Six of these hang a quadcopter's battery plate 16 mm below its frame, and 6,000 are needed a year. Both plates are 1.5 mm thick with 3.2 mm holes on each post's axis; M3 screws enter from above and below and reach up to 5 mm into the post. The pack weighs 570 g, and in a hard landing the worst-placed post is pulled with some 8 N, outdoors and in dry weather.

The post is a spacer that must also pull, so it needs a thread at each end. It is turned from 6061-T6 bar and anodised against weather and handling.

At 6 mm outside it leaves 1.5 mm of wall round an M3 thread and gives each plate a ring to sit on beyond its 3.2 mm hole. The pull of 8 N is trivial for that section; thread and seat decide the diameter, not strength.

Each end is tapped 7.5 mm deep, which gives a 5 mm reach 2.5 mm in reserve, so no screw bottoms before it clamps. The 2.5 mm tapping hole runs right through, and the two threads stop 1 mm apart. Both ends are alike, with 0.3 mm chamfers, so the post cannot be fitted the wrong way up.

CAD program (FreeCAD, mm):

```python
"""Battery post."""

import FreeCAD as App
import Part
from FreeCAD import Vector

POST_D = 6
SHELF_DROP = 16
EDGE = 0.3  # lead-in at every end
TAP_DRILLS = {2: 1.6, 2.5: 2.05, 3: 2.5, 6: 5, 8: 6.8}
SHELF_THREAD = 7.5
d = POST_D
length = SHELF_DROP
thread = 3
depth = SHELF_THREAD

post = Part.makeCylinder(d / 2, length)
post = post.makeChamfer(EDGE, [e for e in post.Edges if isinstance(e.Curve, Part.Circle)])
post = post.cut(Part.makeCylinder(thread / 2, depth))
post = post.cut(Part.makeCylinder(TAP_DRILLS[thread] / 2, length))
post = post.cut(Part.makeCylinder(thread / 2, depth, Vector(0, 0, length - depth)))

result = post.removeSplitter()
Part.show(result)
```
